In a radiator cap, a housing is wanted that holds the main valve spring and guides the valve cup sliding over it. Heights are from the end face of the centre pin's 5.4 mm shank, positive toward the radiator.

- Centre pin: a tenon beyond the datum is riveted over to fix this part, and swells to 4.1 mm to fill its hole.
- Rubber gasket round the shank: free face at 0.3. Close to the pin it must be pressed back to 0.
- Spring: 16.5 mm outside, seated at 0.8, pushing with up to 57 N.
- Valve cup: 27.5 mm bore. Six inward stops, reaching to 25.7 mm across with their faces at 10.5, must catch on this part with the cap off, under 90 N (the spring and a tug by hand). The stops then travel up to 3.6 mm toward the datum.
- Returning coolant needs at least 4 mm² through the part, clear of the stops.
- Coolant to 130 °C; 500,000 a year.

A flanged cup covers all of this in one pressing: 304 stainless, 0.5 mm, drawn in two stages, trimmed and then pierced.

The crown has a boss about 8 mm across that stands 0.3 mm proud. It lands on the shank and presses the rubber back, while the rest of the crown lies level with the gasket and carries the spring at 0.8 mm. The wall is 19 mm outside and 18 mm inside, which clears the spring and leaves the stops room to travel.

The flange is 27 mm across, 0.25 mm a side inside the cup, so it centres the valve but lets it settle square on its seat. Its back face lies at 10.55 mm, just beyond the stops. Four 1.2 mm holes on a 24 mm circle pass 4.5 mm². Their outer edges reach 25.2 mm across, so the stops do not cover them.

CAD program (FreeCAD, mm):

```python
"""Bell."""

import math

import FreeCAD as App
import Part
from FreeCAD import Vector

SHELL_T = 0.8
RECESS_H = 1.6
TENON_D = 4.1
DISC_T = 0.2  # the spring disc behind the gasket
UPPER_T = 1.5
UPPER_SQUEEZE = 0.3
CUP_T = 0.5
CUP_D = 28.5
CUP_RIM_Z = 12
INDENT_H = 2.3
BELL_T, BELL_D, BELL_BOSS_D, STEP_W = 0.5, 19, 8, 1
BELL_PLAY, BELL_END_PLAY = 0.25, 0.05  # to the cup's wall and to its indents
PORTS, PORT_D, PORT_CIRCLE = 4, 1.2, 24  # return holes in the bell's flange
DISC_Z = RECESS_H + SHELL_T
UPPER_Z = DISC_Z + DISC_T
RIM_Z = UPPER_Z + UPPER_T
BELL_Z = RIM_Z - UPPER_SQUEEZE
BELL_H = CUP_RIM_Z + INDENT_H + BELL_END_PLAY + BELL_T - BELL_Z
DRAW_R = 2.5  # middle radius of a drawn bend, in thicknesses
BELL_WALL = (BELL_D - BELL_T) / 2
BELL_LINE = [(TENON_D / 2, 0), (BELL_BOSS_D / 2, 0), (BELL_BOSS_D / 2 + STEP_W, UPPER_SQUEEZE), (BELL_WALL, UPPER_SQUEEZE),
             (BELL_WALL, BELL_H - BELL_T), (CUP_D / 2 - CUP_T - BELL_PLAY, BELL_H - BELL_T)]


def pressing(line, t, radius):
    """Sheet of thickness t turned about z, along a middle line with round bends; the line is raised by t/2, so that sheet at height 0 has its underside on z = 0."""
    points = [Vector(r, 0, z + t / 2) for r, z in line]
    directions = [(b - a).normalize() for a, b in zip(points, points[1:])]
    normals = [Vector(-d.z, 0, d.x) for d in directions]

    # each bend: its centre, its signed radius (positive to the left) and the normals at its start, middle and end
    bends = []
    for i, corner in enumerate(points[1:-1]):
        n0, n1 = normals[i], normals[i + 1]
        middle = (n0 + n1).normalize()
        r = math.copysign(radius, n0.dot(directions[i + 1]))
        bends.append((corner + middle * (r / n0.dot(middle)), r, (n0, middle, n1)))

    start = points[0] + normals[0] * (t / 2)
    edges = []
    pen = start
    for centre, r, ns in bends:
        a, b, c = [centre - n * (r - t / 2) for n in ns]
        edges += [Part.LineSegment(pen, a).toShape(), Part.Arc(a, b, c).toShape()]
        pen = c
    for side in (t / 2, -t / 2):
        end = points[-1] + normals[-1] * side
        edges.append(Part.LineSegment(pen, end).toShape())
        pen = end
    for centre, r, ns in reversed(bends):
        a, b, c = [centre - n * (r + t / 2) for n in reversed(ns)]
        edges += [Part.LineSegment(pen, a).toShape(), Part.Arc(a, b, c).toShape()]
        pen = c
    last = points[0] - normals[0] * (t / 2)
    edges += [Part.LineSegment(pen, last).toShape(), Part.LineSegment(last, start).toShape()]
    return Part.Face(Part.Wire(edges)).revolve(Vector(0, 0, 0), Vector(0, 0, 1), 360)


ports = []
for i in range(PORTS):
    angle = 2 * math.pi * i / PORTS
    position = Vector(PORT_CIRCLE / 2 * math.cos(angle), PORT_CIRCLE / 2 * math.sin(angle), BELL_H - BELL_T)
    ports.append(Part.makeCylinder(PORT_D / 2, BELL_T, position))
bell = pressing(BELL_LINE, BELL_T, DRAW_R * BELL_T).cut(ports)

result = bell
Part.show(result)
```
